A cross frame inside a drone's fuselage, behind the wing. It passes wing lift into a thin shell and holds the ends of several inner panels. Heights are from the shell's seam, widths from the centre line, in mm.

- The shell inside is about 240 wide at the seam, and reaches 106 up and 153 down.
- Two wing carriers end here in tabs 4 wide and 16 high, at 78 each side, centred 62 up. Each pushes up with 204 N at most, when only the two rear lift rotors run at full thrust.
- A deck's two tabs, 16 x 4, at 30 each side, from 125 to 121 down.
- A shelf's two tabs, 16 x 3, at 30 each side, from 14 to 17 up.
- Two keels' tabs, 2 x 10, at 31.1 each side, centred 133 down.
- A hatch and its sill pass over the top, 85 each side; the hatch's ribs reach 6 below the shell's inner face.
- A tape 15 wide and 0.2 thick runs along each seam inside.
- Cables and cooling air pass through the middle.
- 100 a year.

Every inner panel arrives as a tab, so a flat plate with slots does the whole job. I laser-cut it from 3 mm birch plywood, which bonds well to the shell and panels. It is varnished except where it is glued.

The plate is a ring 20 mm wide, open in the middle for cables and air. Under the hatch I cut its top back 7 mm over 89 mm each side, which clears the 6 mm ribs and leaves 13 mm of ring. A flat on each flank, 1 mm deep, passes the seam tape.

Two bars cross the ring. The lower one fills it up to 115 mm below the seam and holds the deck's and keels' slots. The upper one is 18 mm high and takes the shelf.

Round each carrier's slot the ring widens into a solid pad. The lift bears on 4 x 3 mm of wood, so 204 N gives 17 MPa, which birch carries. All slots have 0.15 mm of play in all.

The part in CadQuery (millimetres):

```python
"""Aft frame."""

import math
import cadquery as cq

WING_Z = 527                      # the wing's height from the floor; here only a length that outreaches the frame
SIDES = (1, -1)                   # port, starboard
BOND = 0.08
RIM = 0.085                       # each skin stops this far short of its seam
TAPE_RELIEF = 1
DRAFT = 2
PLY = 3
THICK_PLY = 4
FUSELAGE = (
    (-388, 7, 3, 4, 2.2, 2.2), (-384, 23, 12, 18, 2.2, 2.2), (-371, 44, 30, 41, 2.3, 2.2), (-346, 70, 55, 69, 2.5, 2.3),
    (-308, 98, 81, 101, 2.7, 2.4), (-250, 123, 102, 135, 3.0, 2.5), (-150, 141, 115, 168, 3.3, 2.6), (-50, 149, 120, 180, 3.4, 2.7),
    (50, 148, 121, 180, 3.4, 2.7), (150, 140, 118, 175, 3.4, 2.7), (300, 119, 105, 151, 3.3, 2.6), (420, 93, 84, 113, 2.9, 2.4),
    (510, 68, 60, 75, 2.4, 2.2), (565, 48, 41, 46, 2.1, 2.1), (597, 27, 24, 25, 2.0, 2.0), (608, 8, 5, 5, 2.0, 2.0))
MOUNT_L = 60
AFT_FRAME_Y = 290
FRAME_WIDTH = 16
TAB, TAB_X, TAB_PLAY = 16, 30, 0.15
DECK_Z = -125
SHELF_Z = 14
REAR_KEEL_T, REAR_KEEL_TABS = 2, ((-133, 10), (-75, 12))                 # each tab's middle and height
REAR_KEEL_X = MOUNT_L / 2 + BOND + REAR_KEEL_T / 2
CARRIER_X, CARRIER_Z = 78, 46     # wing carriers: middle, lower edge
ROOT_X = 147


def faired(rows):
    """The rows as a smooth function of a share, 0 to 1, of the way through them."""
    steps = [math.hypot(b[0] - a[0], 3 * (b[1] - a[1]), 3 * (b[2] - a[2])) for a, b in zip(rows, rows[1:])]
    run = [0]
    for step in steps:
        run.append(run[-1] + step)
    rates = [[(v - u) / h for u, v in zip(a, b)] for a, b, h in zip(rows, rows[1:], steps)]
    slopes = [rates[0], *rates]
    for _ in range(30 * (len(rows) > 2)):       # relaxed until the curvature is the same on both sides of each row
        inner = [[(3 * (p * k + q * h) - k * u - h * v) / (2 * (h + k)) for p, q, u, v in zip(a, b, before, after)]
                 for a, b, h, k, before, after in zip(rates, rates[1:], steps, steps[1:], slopes, slopes[2:])]
        first, last = ([(3 * p - u) / 2 for p, u in zip(rates[k], inner[k])] for k in (0, -1))
        slopes = [first, *inner, last]

    def row(share):
        passed = sum(start <= share * run[-1] for start in run)
        k = min(max(passed - 1, 0), len(steps) - 1)
        t, h = (share * run[-1] - run[k]) / steps[k], steps[k]
        return [(1 + 2 * t) * (1 - t) ** 2 * a + t * (1 - t) ** 2 * h * p + t * t * (3 - 2 * t) * b + t * t * (t - 1) * h * q
                for a, b, p, q in zip(rows[k], rows[k + 1], slopes[k], slopes[k + 1])]
    return row


def share_at(row, station):
    low, high = 0, 1
    for _ in range(40):
        middle = (low + high) / 2
        low, high = (middle, high) if row(middle)[0] < station else (low, middle)
    return low


def curve(points):
    return cq.Edge.makeSpline(points, parameters=list(range(len(points))))


def two_sided(upper, lower):
    """The wire round two splines that run the same way."""
    return cq.Wire.assembleEdges([
        curve(upper), cq.Edge.makeLine(upper[-1], lower[-1]), curve(lower[::-1]), cq.Edge.makeLine(lower[0], upper[0])])


def hull_surface(row, side):
    """The mould line of half a fuselage or boom, crown up: s runs aft, t from port over the crown."""
    def surface(s, t):
        y, half, top, bottom, full_top, full_bottom = row(s)
        high, full = (top, full_top) if side > 0 else (bottom, full_bottom)
        across, up = math.cos(math.pi * t), math.sin(math.pi * t)
        reach = (abs(across) ** full + abs(up) ** full) ** (-1 / full)
        z = RIM + (high - RIM) * reach * up
        return cq.Vector(reach * across * (half - z * math.tan(math.radians(DRAFT))), y, z)
    return surface


def hoop(rows, y, thick=PLY, inset=BOND):
    """A plate with the outline of a frame that stands at y inside the shells, with x across and y up."""
    row = faired(rows)
    shares = [share_at(row, y + way * thick / 2) for way in SIDES]
    halves = []
    for side in SIDES:
        surface = hull_surface(row, side)
        faces = [[surface(share, k / 24) for k in range(25)] for share in shares]
        line = [cq.Vector(min(a.x, b.x, key=abs), min(a.z, b.z)) for a, b in zip(*faces)]
        ways = [(after - before).normalized() for before, after in zip([line[0], *line], [*line[1:], line[-1]])]
        line = [p + cq.Vector(-way.y, way.x) * inset for p, way in zip(line, ways)]
        halves.append([cq.Vector(p.x, side * (p.y if 0 < k < 24 else 0.5)) for k, p in enumerate(line)])
    return cq.Workplane("XY").add(two_sided(*halves)).toPending().extrude(thick)


def taped_hoop(rows, y):
    """That plate with a flat on each flank, which passes the seam's tape."""
    body = hoop(rows, y)
    width = body.val().BoundingBox().xlen - 2 * TAPE_RELIEF
    return body.intersect(cq.Workplane("XY").rect(width, 2 * WING_Z).extrude(PLY))


def blocks(points, width, height):
    """Rectangles through the ply, each with its middle at a point."""
    return cq.Workplane("XY").pushPoints(points).rect(width, height).extrude(PLY)


def frame(y, bars, floors=(), carriers=False, hatch=0):
    """A ring frame. bars: cross bars (from z, to z); floors: slots (z, thickness) for their tabs; hatch: half width of the relief under a sill."""
    opening = hoop(FUSELAGE, y, inset=FRAME_WIDTH + 4 * bool(hatch))
    for low, high in bars:
        opening = opening.cut(blocks([(0, (low + high) / 2)], 2 * ROOT_X, high - low))
    if carriers:
        opening = opening.cut(blocks([(s * (CARRIER_X + 30), CARRIER_Z + 40) for s in SIDES], 80, 96))

    body = taped_hoop(FUSELAGE, y).cut(opening)
    if hatch:
        relief = (
            cq.Workplane("XY")
            .rect(2 * hatch, WING_Z, centered=(True, False))
            .extrude(PLY)
            .cut(hoop(FUSELAGE, y, inset=7))
        )
        body = body.cut(relief)
    for z, thick in floors:
        body = body.cut(blocks([(s * TAB_X, z + thick / 2) for s in SIDES], TAB + TAB_PLAY, thick + TAB_PLAY))
    if carriers:
        body = body.cut(blocks([(s * CARRIER_X, CARRIER_Z + TAB) for s in SIDES], THICK_PLY + TAB_PLAY, TAB + TAB_PLAY))
    return body


def keel_slots(z, high):
    return blocks([(s * REAR_KEEL_X, z) for s in SIDES], REAR_KEEL_T + TAB_PLAY, high + TAB_PLAY)


result = frame(
    AFT_FRAME_Y,
    [(-160, DECK_Z + 10), (SHELF_Z - 8, SHELF_Z + 10)],
    [(DECK_Z, THICK_PLY), (SHELF_Z, PLY)],
    carriers=True,
    hatch=89,
).cut(keel_slots(*REAR_KEEL_TABS[0]))
```
